- The face of a robot arm to which tools are bolted.
- Datum: the front face; depth counts backward.
- Tool side to ISO 9409-1-50-4-M6: four M6 threads on a 50 mm circle, a 31.5 mm centring recess, and a 6 mm locating pin 25 mm off centre.
- A laser head also bolts on with eight M6 screws on an 80 mm circle, one of them in line with the pin. Its disc lies flat on the face.
- Reducer behind: its face is 10 mm back, with a 40 mm recess 4 mm deep and eight M5 threads on a 64 mm circle. This face turns with the flange and is 76 mm across; round it, the reducer's fixed case starts 12 mm back.
- Zero position: a gauge key enters a 4 mm notch in the flange's rim and one in the wrist's 126 mm rim, 24 mm back. Both lie 165° clockwise from the pin, seen from the front.
- Load: 20 kg tools, 98 N m of peak twist.
- Tools are changed often. Dust and oil mist.
- 300 a year.

Threads that see many tool changes should be steel, so the flange is turned from C45 bar, then drilled, tapped, reamed, milled and engraved.

The 10 mm thickness adds up from the M5 screws: 4 mm under the head, 5 mm of head and 1 mm to spare, so the front stays flat for any tool. They are turned 22.5° from the ISO threads, which leaves 5 mm of steel between an M6 thread and the nearest counterbore. At peak twist each carries 98 / 0.032 / 8 = 383 N round the circle, which friction under its clamping force can hold.

The rim is 94 mm across, 4 mm outside the threads on the 80 mm circle. All M6 threads go right through, and nothing in the part stops a screw that is too long. Past 10 mm it meets the reducer's face and leaves the tool loose; on the 80 mm circle, past 12 mm, it can jam the joint against the fixed case. A screw can be up to 0.5 mm longer than its nominal length, so "M6 MAX 9 DEEP" is engraved on the rim, beside the pin: at 9.5 mm such a screw still ends 0.5 mm short of the reducer. The letters are 5.5 mm high and 0.3 mm deep, and can be read with a tool in place. A 40 mm spigot, 3 mm long, centres the flange in the reducer, and the 31.5 mm recess is 6 mm deep. A notch in the rim marks the zero position.

CAD program (CadQuery, mm):

```python
"""Tool flange. z = 0 is the end of the spigot at the back; the front face, the brief's datum, is at z = 13."""

import math
import cadquery as cq

LEAD_IN = 0.5
SLIP = 0.04  # comes off every pilot
NOTCH = (4, 5, 6)  # zero notch: width, reach, depth; a gauge key enters both of a pair

SPIGOT, SPIGOT_LENGTH = 40 - SLIP, 3  # ISO 9409-1-50-4-M6
RIM, LENGTH = 94, 13
BORE, BORE_END = 20, 7
RECESS = 31.5
DEPTH_MARK = "M6 MAX 9 DEEP"  # the reducer's face is 10 back, and a screw can be 0.5 too long
LETTER, LETTER_PITCH = (3, 5, 0.5, 0.3), 5.5  # width and height of the engraver's path, line, depth; degrees from one letter to the next
STROKES = {  # the engraver's path through each letter
    "M": (((0, 0), (0, 5), (1.5, 2), (3, 5), (3, 0)),),
    "A": (((0, 0), (0, 5), (3, 5), (3, 0)), ((0, 2), (3, 2))),
    "X": (((0, 0), (3, 5)), ((0, 5), (3, 0))),
    "D": (((0, 0), (0, 5), (2, 5), (3, 4), (3, 1), (2, 0), (0, 0)),),
    "E": (((3, 5), (0, 5), (0, 0), (3, 0)), ((0, 2.5), (2, 2.5))),
    "P": (((0, 0), (0, 5), (3, 5), (3, 2), (0, 2)),),
    "6": (((3, 5), (0, 5), (0, 0), (3, 0), (3, 3), (0, 3)),),
    "9": (((0, 0), (3, 0), (3, 5), (0, 5), (0, 2), (3, 2)),)}


def engraving(words, d, z):
    """Words round a rim, with their middle at +Y and their tops toward +Z."""
    width, height, line, depth = LETTER
    tool = cq.Workplane()
    for k, letter in enumerate(words):
        if letter in STROKES:
            angle = math.radians(90 + (k - (len(words) - 1) / 2) * LETTER_PITCH)
            c, s = math.cos(angle), math.sin(angle)
            plane = cq.Plane(origin=(d / 2 * c, d / 2 * s, z), xDir=(-s, c, 0), normal=(c, s, 0))
            for stroke in STROKES[letter]:
                for (x0, y0), (x1, y1) in zip(stroke, stroke[1:]):
                    tool = tool.union(
                        cq.Workplane(plane)
                        .transformed(
                            offset=((x0 + x1 - width) / 2, (y0 + y1 - height) / 2, 0),
                            rotate=(0, 0, math.degrees(math.atan2(y1 - y0, x1 - x0))),
                        )
                        .box(math.hypot(x1 - x0, y1 - y0) + line, line, 2 * depth)
                    )
    return tool


# (radius, z) up the outside and back down the bore, with a lead-in on every edge that stands out
profile = [
    (SPIGOT / 2 - LEAD_IN, 0),
    (SPIGOT / 2, LEAD_IN),
    (SPIGOT / 2, SPIGOT_LENGTH),
    (RIM / 2 - LEAD_IN, SPIGOT_LENGTH),
    (RIM / 2, SPIGOT_LENGTH + LEAD_IN),
    (RIM / 2, LENGTH - LEAD_IN),
    (RIM / 2 - LEAD_IN, LENGTH),
    (RECESS / 2 + LEAD_IN, LENGTH),
    (RECESS / 2, LENGTH - LEAD_IN),
    (RECESS / 2, BORE_END),
    (BORE / 2 + LEAD_IN, BORE_END),
    (BORE / 2, BORE_END - LEAD_IN),
    (BORE / 2, LEAD_IN),
    (BORE / 2 + LEAD_IN, 0),
]
piece = cq.Workplane("XZ").polyline(profile).close().revolve(360, (0, 0, 0), (0, 1, 0))

piece = (
    piece.copyWorkplane(cq.Workplane("XY", origin=(0, 0, LENGTH)))
    # M5 screws into the reducer's output, heads sunk in the front face
    .polarArray(32, 22.5, 360, 8).cboreHole(5.5, 10, 6)
    # M6 threads: the ISO pattern, then the adapter's
    .polarArray(25, 45, 360, 4).hole(6)
    .polarArray(40, 0, 360, 8).hole(6)
    # dowel
    .pushPoints([(0, 25)]).hole(6)
)

# zero notch in the rim
notch = (
    cq.Workplane("XY", origin=(RIM / 2, 0, LENGTH))
    .slot2D(2 * NOTCH[1], NOTCH[0])
    .extrude(-NOTCH[2])
    .rotate((0, 0, 0), (0, 0, 1), -75)
)
piece = piece.cut(notch)

piece = piece.cut(engraving(DEPTH_MARK, RIM, (SPIGOT_LENGTH + LENGTH) / 2))

result = piece
```
